- This part locks a folding rotor arm in its open position. It is turned by hand and must not get lost.
- Datum: the arm's horizontal fold pin; heights are above it.
- Bracket: an M8 thread, vertical over the pin, from 19.5 to 28.5 mm.
- Hub plate: from 28.5 to 30.4 mm, with a 6.6 mm hole on the same axis.
- Arm: a 90° countersink, 7 mm across, in its top face 18.5 mm from the pin. The open arm rises 5° outward; the countersink is then upright and lies 0.3 mm outboard of the thread's axis. The arm may hang 9° low before locking.
- Knob: its foot is at 32.8 mm. It has a 6.2 mm bore, 7.5 mm deep, and a 2.5 mm cross pin 3.8 mm above the foot.
- Washer: rubber, 5.6 mm bore, 12 mm across and 3 mm thick, glued on the hub plate. It grips the stem, and the knob squeezes it to 2.4 mm, so the screw doesn't shake loose.
- Three turns must free the arm.
- Load: 25 N down at 389 mm, 9.7 N m, which is about 570 N sideways at the seat.
- Outdoors; 200 a year.

The screw has to find a seat that has moved, and then pull the arm home. With the arm 9° low, the seat's centre is 18.5 x sin 9° + 0.3 = 3.2 mm off the axis. The arm's face slopes 5° across the upright countersink, so the inboard rim of a 7 mm one is 3.5 / (1 + tan 5°) = 3.2 mm from that centre, right on the screw's axis. The point is therefore only 0.6 mm across. From there a 90° cone widens to the 8 mm thread and wedges the arm inward as the screw turns.

In a 7 mm countersink the point still misses: at 9° half of it, 0.3 mm, lands on the arm's face and jams, and it finds the seat only up to about 8°. The arm's designer is therefore asked for a countersink 8 mm across, and the screw is drawn to suit, 0.5 mm longer than for 7 mm. The inboard rim is then 4 / (1 + tan 5°) = 3.7 mm from the seat's centre, 0.5 mm past the screw's axis, and the point goes in with 0.2 mm to spare. The screw mustn't be made before the arm's countersink is widened: in a 7 mm one it would also stop 0.5 mm high, and the knob would squeeze the washer only to 2.9 mm.

Behind a short thread, 5.9 mm long, the screw drops to a 6 mm stem. The stem passes the plate's 6.6 mm hole and the thread doesn't, so the screw is captive. The thread's end meets the plate after 3 x 1.25 = 3.75 mm, which is the three turns. The point is then 14.9 + 0.3 + 3.75 = 18.95 mm above the pin, and the folding arm's head reaches 18.6 mm, so it passes.

The cone bears on a narrow line, so the screw is turned from tempered 42CrMo4 bar. It is cross-drilled 2.5 mm for the knob's pin and zinc plated against rain.

The part in CadQuery (millimetres):

```python
"""Lock screw. The origin is at the cone's apex, 14.9 mm above the fold pin when the screw is tight. The point finds the seat of an arm that hangs nine degrees low, and draws it home."""

import math
import cadquery as cq

PLATE_T = 1.9
HUB_GAP = 36
PITCH = {3: 0.5, 4: 0.7, 5: 0.8, 8: 1.25, 12: 1.5}
LEAD_IN = 0.5
DIHEDRAL = 5
PIVOT_H = 7.5
TUBE_RISE = 13  # tube axis over the pivot
HEAD_TOP = 5.5
LOCK_D = 8
LOCK_TIP_D = 0.6
LOCK_STEM_D = 6
LOCK_SEAT_D = 8  # the arm's countersink; at 7 the point would miss an arm that hangs nine degrees low
LOCK_OFFSET = 0.3
LOCK_TURNS = 3  # from tight to the upper plate
KNOB_LIFT, KNOB_BORE, KNOB_PIN, KNOB_PIN_Z = 2.4, 7.5, (2.5, 12), 3.8


def polar(radius, angle):
    return radius * math.cos(math.radians(angle)), radius * math.sin(math.radians(angle))


LOCK_Z = PIVOT_H + (TUBE_RISE + HEAD_TOP) / polar(1, DIHEDRAL)[0] + LOCK_OFFSET * (1 + polar(1, DIHEDRAL)[1]) - LOCK_SEAT_D / 2  # the tight cone's apex, over the lower hub plate, whose top is PIVOT_H under the fold pin
LOCK_THREAD = HUB_GAP - LOCK_TURNS * PITCH[LOCK_D] - LOCK_Z
KNOB_Z = HUB_GAP + PLATE_T + KNOB_LIFT - LOCK_Z
LOCK_L = KNOB_Z + KNOB_BORE

tip, r, stem = LOCK_TIP_D / 2, LOCK_D / 2, LOCK_STEM_D / 2
screw = (
    cq.Workplane("XZ")
    .polyline([(0, tip), (tip, tip), (r, r), (r, LOCK_THREAD), (stem, LOCK_THREAD), (stem, LOCK_L - LEAD_IN), (stem - LEAD_IN, LOCK_L), (0, LOCK_L)])
    .close()
    .revolve(360, (0, 0, 0), (0, 1, 0))
)
pin_hole = cq.Workplane("XZ").center(0, KNOB_Z + KNOB_PIN_Z).circle(KNOB_PIN[0] / 2).extrude(r, both=True)

result = screw.cut(pin_hole)
```
